- Carries the free-turning inner knee hinge of a leg brace from the thigh cuff.
- All heights run along the part from the knee axis.
- Knee end: the hinge has a seat 20.5 mm wide and 4.76 mm deep, starting at 22 mm, with 4 mm corner radii. Its M5 threads are at 32 and 50 mm, and the hinge ends at 60 mm.
- Cuff end: from 70 mm up, the thigh widens and the cuff's side leans 7° toward the other leg. The cuff is 138 mm high, centred at 146 mm. It takes 4 mm rivets at 101, 141 and 161 mm.
- The hinge turns freely, so none of the torque that holds the knee arrives. The part keeps both knee hinges in line against sideways pushes.
- The other leg passes close by; ends must not catch clothing.
- 40 a year, the same for left and right.

With no holding torque to carry, this bar can be chosen for bending rather than for the highest strength. 6061-T6 takes a 7° bend at 45 mm radius. It is laser-cut with its holes and then set to the leg, with no tool of its own.

The section is 20 × 4.76 mm: it drops into the 20.5 mm seat and lies flush with the hinge. The bend starts about 67 mm above the knee axis. That is 7 mm past the hinge's end, so the seated part stays flat.

Above the bend the bar lies flat on the leaning cuff and runs just past its top edge, about 197 mm in all. The two 5.5 mm holes suit the M5 screws, and three 4.1 mm holes take the rivets. Corners are rounded to 5 mm, which clears the seat's 4 mm corners and spares clothing. Laser cutting leaves the edges square, though, and the upper end stands about 4 mm past the cuff, where a sharp edge can catch. So the edges are rounded to 0.5 mm all round the outline after cutting, before the bar is bent.

The model, in FreeCAD:

```python
"""Inner thigh bar. X runs up the bar from its lower end, which lies 22 mm above the knee axis; Y points toward the other leg."""

import math
import FreeCAD as App
import Part
from FreeCAD import Vector

sin, cos, tan = (lambda a, f=f: f(math.radians(a)) for f in (math.sin, math.cos, math.tan))
KNEE_Z = 510
BAR_W, BAR_T, BAR_CORNER, BAR_BEND = 20, 4.76, 5, 45
BAR_EDGE = 0.5  # rounded after cutting, before the bar is bent
M5_CLEAR = 5.5
RIVET_HOLE = 4.1
FORK_T = 13
SEAT_Y = 22
FORK_HOLES = (32, 50)
SEAT_Z = FORK_T / 2 - BAR_T
SEAT_OFFSET = SEAT_Z + BAR_T / 2  # from the middle of the fork, the part of the hinge with the seat, to the middle of the bar in it
UPPER_X = 194
INNER_X = 44
THIGH_X = UPPER_X - BAR_T
LENGTH_PITCH = 20
THIGH_LEAN = 7
THIGH_KINK = 580
CUFF_Z = 665
THIGH_HOLES = [55 - k * LENGTH_PITCH for k in range(6)]  # levels from the cuff's middle, shared with the outer side of the brace; this bar uses only the three that take rivets
THIGH_RIVETS = (THIGH_HOLES[5], *THIGH_HOLES[2:4])
CUFF_OUT = THIGH_X - BAR_T / 2
CUFF_IN = INNER_X - SEAT_OFFSET + BAR_T / 2 / cos(THIGH_LEAN) - (CUFF_Z - THIGH_KINK) * tan(THIGH_LEAN)
CUFF_HALF = (CUFF_OUT - CUFF_IN) / (1 + 1 / cos(THIGH_LEAN))
KINK = BAR_BEND * tan(THIGH_LEAN / 2)
BEND_START = THIGH_KINK - KNEE_Z - SEAT_Y - KINK
BEND_LENGTH = BAR_BEND * math.radians(THIGH_LEAN)
BEND_END = BEND_START + BEND_LENGTH
BAR_END = BEND_END + 146
INNER_THIGH_MID = THIGH_KINK - KNEE_Z - SEAT_Y + (CUFF_Z - (CUFF_HALF + BAR_T / 2) * sin(THIGH_LEAN) - THIGH_KINK) / cos(THIGH_LEAN)
HOLES = [(y - SEAT_Y, M5_CLEAR) for y in FORK_HOLES] + [(INNER_THIGH_MID + z, RIVET_HOLE) for z in THIGH_RIVETS]


def station(s):
    """The placement on the bar s along its middle line: X onward, Y to the left."""
    run = min(max(s - BEND_START, 0), BEND_LENGTH)
    turn = App.Rotation(Vector(0, 0, 1), math.degrees(run / BAR_BEND))
    bend = App.Placement(Vector(0, 0, 0), turn, Vector(BEND_START, BAR_BEND, 0))
    return bend * App.Placement(Vector(s - run, 0, 0), App.Rotation())


def flank(y):
    """One face of the bar in profile, y to the left of the middle line, and its two ends."""
    stops = (0, BEND_START, BEND_START + BEND_LENGTH / 2, BEND_END, BAR_END)
    a, b, c, d, e = [station(s).multVec(Vector(0, y, -BAR_W / 2)) for s in stops]
    return [Part.LineSegment(a, b).toShape(), Part.Arc(b, c, d).toShape(), Part.LineSegment(d, e).toShape()], a, e


right, right_start, right_end = flank(-BAR_T / 2)
left, left_start, left_end = flank(BAR_T / 2)
far_end = Part.makeLine(right_end, left_end)
near_end = Part.makeLine(left_start, right_start)
profile = Part.Wire(right + [far_end] + left[::-1] + [near_end])
bar = Part.Face(profile).extrude(Vector(0, 0, BAR_W))

# the corners are the only edges as long as the bar is thick
bar = bar.makeFillet(BAR_CORNER, [e for e in bar.Edges if abs(e.Length - BAR_T) < 1e-4])

for s, d in HOLES:
    drill = Part.makeCylinder(d / 2, BAR_T + 1, Vector(0, -(BAR_T + 1) / 2, 0), Vector(0, 1, 0))
    bar = bar.cut(drill.transformed(station(s).toMatrix()))

# from the long edges it runs on round the whole outline of both faces
result = bar.makeFillet(BAR_EDGE, [e for e in bar.Edges if e.Length > 100])
Part.show(result)
```
